Everything on our racing quadcopter bolts to this plate. It must be light, and cheap as a crash spare; 300 a year.

Datum: midway between the motors, x to the tail, y to the right.
- Motors at x ±43, y ±54.6, on round pads 14.4 mm across that bumpers fit over. Each: four M2 screws on a 9 mm circle round a 4.5 mm relief, the first at 54 degrees (front right) or 71 (rear right) from x towards y; mirror the left.
- Six M2 posts at (-63.3, ±14.1), (-4.2, ±10.9), (44.8, ±6.4).
- Flight board at x -25, turned 45 degrees, with 25.5 or 26.5 mm square hole spacing.
- Video unit at x 17.5, set square, 20 or 16 mm spacing.
- Two camera plates, 1.5 mm thick, inner faces at y ±10. Their tabs, x -58 to -51 and 2.8 mm deep, bear on their front ends.

Any motor may take a 50 N knock, up or down.

A cheap spare that carries everything points to one flat piece: phenolic laminate, 3.5 mm, drilled and routed. That thickness also hides the 2.8 mm tabs.

The front arms are 8.6 mm wide with a diagonal brace. The rear arms grow from 6.3 to 8.6 mm, and a 4 mm strut ties each rear motor forward to the body.

The 50 N knock sets the thickness. Where a rear arm's root fillet begins, 35.5 mm from the motor, the arm alone would see 50 x 35.5 / (8.2 x 3.0² / 6) = 144 MPa in a 3.0 mm plate, against about 120 MPa for the laminate. The strut would take only part of the difference. At 3.5 mm the arm alone sees 50 x 35.5 / (8.2 x 3.5² / 6) = 106 MPa. Three sets of screws must be 1 mm longer than for a 3.0 mm plate, which is asked of the assembly's designer: M2x6 for the motors, M2x7 for the bumpers, and M2x18 cut to 17 mm for the video unit, whose 16 mm screws would fill only 1.2 mm of their 1.6 mm nuts.

Short slots, 2.2 mm wide, take both hole spacings of each board. The tab slots have 0.3 mm of play, lengthwise all of it behind the tab, and relieved corners so that the tab's square front end seats. Windows between arms, struts and body save weight.

The model, in CadQuery:

```python
"""Bottom plate."""

from math import cos, hypot, radians, sin, sqrt
import cadquery as cq

M2_CLEAR = 2.2
BOTTOM_T = 3.5  # a rear arm bears a 50 N knock at its motor
PLATE_T = 1.5
CROSS_POST_L = 20.0
WHEELBASE, MOTOR_X = 139.0, 43.0
MOTOR_Y = sqrt((WHEELBASE / 2) ** 2 - MOTOR_X**2)
FRONT_STANDOFF, MID_STANDOFF, REAR_STANDOFF = (-63.3, 14.1), (-4.2, 10.9), (44.8, 6.4)
BODY_HALF, NOSE_HALF = 13.3, 16.3
FRONT_LEADS, REAR_LEADS = -81, 206  # where the right-hand motors' leads point
STRUT_ANGLE, STRUT_W = 31, 4.0
BRACE_AT, BRACE_W = 32.7, 2.6  # the rear brace leaves the strut squarely, this far from the motor
ARM_FRONT, ARM_BACK = -47.0, -38.4  # edges of the front arm under its tape
PAD_R, PAD_RELIEF, MOTOR_PCD = 7.2, 4.5, 9.0  # 11xx motor face: four M2 on a 9 mm circle
HEX_R = 6.7
RELIEF_R = 0.8
BOARD_X, BOARD_TURN = -25.0, 45
BOARD_PATTERN, WIDE_PATTERN = 25.5, 26.5  # whoop and toothpick board patterns
VIDEO_X, VIDEO_PATTERN, SMALL_PATTERN = 17.5, 20.0, 16.0  # 20 x 20 and 16 x 16 stack patterns
CAGE_HALF = CROSS_POST_L / 2
TAB_X = -54.5
TAB_L = 7.0
PLATE_PLAY = 0.3
MOTOR_SCREW_WAYS, GUARD_SCREW_WAYS = (135, 315), (45, 225)  # from the leads
FRONT_TAPE = (21.5, 32.0)


def polar(r, angle, centre=(0, 0)):
    return centre[0] + r * cos(radians(angle)), centre[1] + r * sin(radians(angle))


def pair(point):
    return [(point[0], -point[1]), point]


def outline(corners):
    """A plate inside corners (x, y, radius)."""
    points = [c[:2] for c in corners]
    face = cq.Sketch().polygon([*points, points[0]])
    for x, y, radius in corners:
        if radius:
            face = face.reset().vertices(cq.selectors.NearestToPointSelector((x, y, 0))).fillet(radius)
    return cq.Workplane("XY").placeSketch(face.reset()).extrude(BOTTOM_T)


def both_sides(corners):
    """The corners of a right half, followed by those of its mirror image."""
    return [*corners, *[(x, -y, r) for x, y, r in reversed(corners) if y]]


def hexagon(x, r=HEX_R, corner=0.9):
    return outline([(*polar(r, a, (x, 0)), corner) for a in range(0, 360, 60)])


def on_strut(along, across=0.0):
    """A point by the right-hand strut: along it from the motor, and across it toward the tail."""
    return polar(across, STRUT_ANGLE - 90, polar(along, STRUT_ANGLE + 180, (MOTOR_X, MOTOR_Y)))


def crossing(point, angle, x=None, y=None):
    """Where the line through point at that angle reaches x or y."""
    run = (x - point[0]) / cos(radians(angle)) if y is None else (y - point[1]) / sin(radians(angle))
    return polar(run, angle, point)


STANDOFFS = [*pair(FRONT_STANDOFF), *pair(MID_STANDOFF), *pair(REAR_STANDOFF)]
MOTORS = [(-MOTOR_X, -MOTOR_Y, -FRONT_LEADS), (-MOTOR_X, MOTOR_Y, FRONT_LEADS), (MOTOR_X, MOTOR_Y, REAR_LEADS), (MOTOR_X, -MOTOR_Y, -REAR_LEADS)]
MOTOR_SCREWS, GUARD_SCREWS = ([polar(MOTOR_PCD / 2, leads + (a if y > 0 else -a), (x, y)) for x, y, leads in MOTORS for a in ways] for ways in (MOTOR_SCREW_WAYS, GUARD_SCREW_WAYS))

outer, inner = on_strut(0, -STRUT_W / 2), on_strut(0, STRUT_W / 2)
brace_front, brace_back = on_strut(BRACE_AT + BRACE_W / 2, STRUT_W / 2), on_strut(BRACE_AT - BRACE_W / 2, STRUT_W / 2)
edge = [(-68.8, 0, 1.5), (-66.3, 7.5, 6), (-66.3, NOSE_HALF, 3), (ARM_FRONT, NOSE_HALF, 5), (ARM_FRONT, FRONT_TAPE[1], 0), (-45.8, MOTOR_Y, 0),
        (-37.2, MOTOR_Y, 0), (-37.2, 42.0, 10), (-29.7, 21.4, 2), (-23.6, 21.4, 4), (*crossing(outer, STRUT_ANGLE, y=19.8), 6), (*outer, 0),
        (45.0, MOTOR_Y, 0), (46.6, 12.0, 4), (48.0, 8.5, 3)]
windows = [[(ARM_BACK, 39.5, 0.8), (ARM_BACK, BODY_HALF, 3), (-29.6, BODY_HALF, 2)],
           [(*brace_front, 1), (*crossing(inner, STRUT_ANGLE, y=BODY_HALF), 1.6), (*crossing(brace_front, STRUT_ANGLE - 90, y=BODY_HALF), 1.6)],
           [(*brace_back, 1), (*crossing(brace_back, STRUT_ANGLE - 90, y=BODY_HALF), 1), (38.0, BODY_HALF, 6), (*crossing(inner, STRUT_ANGLE, x=38.9), 3)]]
pads = [motor[:2] for motor in MOTORS]


def at_pad_root(e):
    """Whether an upright edge is where an arm meets its motor pad."""
    c = e.Center()
    return any(abs(hypot(c.x - x, c.y - y) - PAD_R) < 1e-3 and abs(c.y - y) > 1e-3 for x, y in pads)


plate = outline(both_sides(edge)).union(cq.Workplane("XY").pushPoints(pads).circle(PAD_R).extrude(BOTTOM_T))
plate = plate.edges("|Z").filter(at_pad_root).fillet(3)
for corners in windows:
    plate = plate.cut(outline(corners)).cut(outline([(x, -y, r) for x, y, r in corners]))
plate = plate.cut(hexagon(-54.0, 7.5))

# Windows under the flight board's USB socket and under the video unit
plate = plate.cut(
    cq.Workplane("XY", origin=(BOARD_X, 0, 0))
    .transformed(rotate=(0, 0, BOARD_TURN))
    .rect(21, 21)
    .extrude(BOTTOM_T)
    .edges("|Z")
    .fillet(5)
)
plate = plate.cut(hexagon(VIDEO_X))

# One short slot takes both board patterns
plate = plate.cut(
    cq.Workplane("XY", origin=(BOARD_X, 0, 0))
    .polarArray((BOARD_PATTERN + WIDE_PATTERN) / 2 / sqrt(2), 0, 360, 4)
    .slot2D((WIDE_PATTERN - BOARD_PATTERN) / sqrt(2) + M2_CLEAR, M2_CLEAR)
    .extrude(BOTTOM_T)
)
# Likewise the two stack patterns
plate = plate.cut(
    cq.Workplane("XY", origin=(VIDEO_X, 0, 0))
    .polarArray((VIDEO_PATTERN + SMALL_PATTERN) / 2 / sqrt(2), 45, 360, 4)
    .slot2D((VIDEO_PATTERN - SMALL_PATTERN) / sqrt(2) + M2_CLEAR, M2_CLEAR)
    .extrude(BOTTOM_T)
)

# Slots for the side plates' tabs, which bear on their front ends; the corners are relieved
for x, y in pair((TAB_X + PLATE_PLAY / 2, CAGE_HALF + PLATE_T / 2)):
    slot = cq.Workplane("XY", origin=(x, y, 0))
    plate = plate.cut(slot.rect(TAB_L + PLATE_PLAY, PLATE_T + PLATE_PLAY).extrude(BOTTOM_T))
    plate = plate.cut(
        slot.rarray(TAB_L + PLATE_PLAY - 2 * RELIEF_R, 1, 2, 1)
        .slot2D(PLATE_T + PLATE_PLAY + 2 * RELIEF_R, 2 * RELIEF_R, 90)
        .extrude(BOTTOM_T)
    )

plate = plate.cut(
    cq.Workplane("XY").pushPoints([*STANDOFFS, *MOTOR_SCREWS, *GUARD_SCREWS]).circle(M2_CLEAR / 2).extrude(BOTTOM_T)
)
plate = plate.cut(cq.Workplane("XY").pushPoints(pads).circle(PAD_RELIEF / 2).extrude(BOTTOM_T))

result = plate
```
